A walking robot of 74 kg with its load stands on this piece, which must grip dry indoor floors and soften each step. It lies under a flat aluminium foot plate whose underside is 46 mm below the ankle's pitch axis, while that axis may be at most 55 mm above the floor; measured forward from the axis, the plate's corners are (143, ±34), (85, ±44), (10, ±38) and (−90, ±35), rounded by 26, 120, 150 and 22 mm. Six screws with 5.5 mm heads are driven from below at (48, ±23), (108, ±23) and (−68, ±15) and must stay within reach, and the yearly need is 200.

Grip and a little give call for rubber. On one foot the pressure is only 74 × 9.81 / 17,500 mm² = 0.04 MPa, so a plain flat sheet is enough and a moulded tread would need a tool for 200 pieces a year. I cut it by laser from 4 mm sheet.

That thickness puts the ankle axis 50 mm above the floor, 5 mm under the limit. The outline follows the plate exactly: the whole foot then supports the robot, and no loose lip can catch and peel.

The sole is glued on, since screw heads in the tread would wear and slip. Six 6.6 mm holes let a driver and the 5.5 mm heads pass, so the foot's covers come off without lifting the rubber. The shape is symmetric, so one piece fits either foot.

The model, in build123d:

```python
"""Sole."""

from build123d import *

UP = (Align.CENTER, Align.CENTER, Align.MIN)


def bores(points, diameter, top, end, plane=Plane.XY, mode=Mode.SUBTRACT):
    """Holes (or, added, bosses) at points of a plane, between two heights above it."""
    with Locations(*[plane.location * Pos(x, y, min(top, end)) for x, y in points]):
        Cylinder(diameter / 2, abs(top - end), align=UP, mode=mode)


ANKLE_HEIGHT = 50


def outline(corners):
    """A face through corners (u, v) or (u, v, radius)."""
    with BuildSketch() as face:
        Polygon(*[c[:2] for c in corners], align=None)
        for c in corners:
            if len(c) > 2:
                fillet(face.vertices().sort_by_distance((*c[:2], 0))[0], c[2])
    return face.sketch


def prism(corners, plane, z0, z1, mode=Mode.ADD):
    extrude(plane.offset(z0) * outline(corners), z1 - z0, dir=plane.z_dir, mode=mode)


def mirrored(corners):
    """Closes a half outline, which is symmetric about its first axis."""
    return [*corners, *[(c[0], -c[1], *c[2:]) for c in reversed(corners) if c[1]]]


WELL = 6.6
SOLE = 4
FOOT_PLAN = mirrored([(143, 34, 26), (85, 44, 120), (10, 38, 150), (-90, 35, 22)])
TOE_SCREWS, HEEL_SCREWS = [(x, y) for x in (48, 108) for y in (-23, 23)], [(-68, y) for y in (-15, 15)]

with BuildPart() as sole:
    prism(FOOT_PLAN, Plane.XY, -ANKLE_HEIGHT, SOLE - ANKLE_HEIGHT)
    bores(TOE_SCREWS + HEEL_SCREWS, WELL, -ANKLE_HEIGHT, SOLE - ANKLE_HEIGHT)  # for the covers' screws

result = sole.part
```
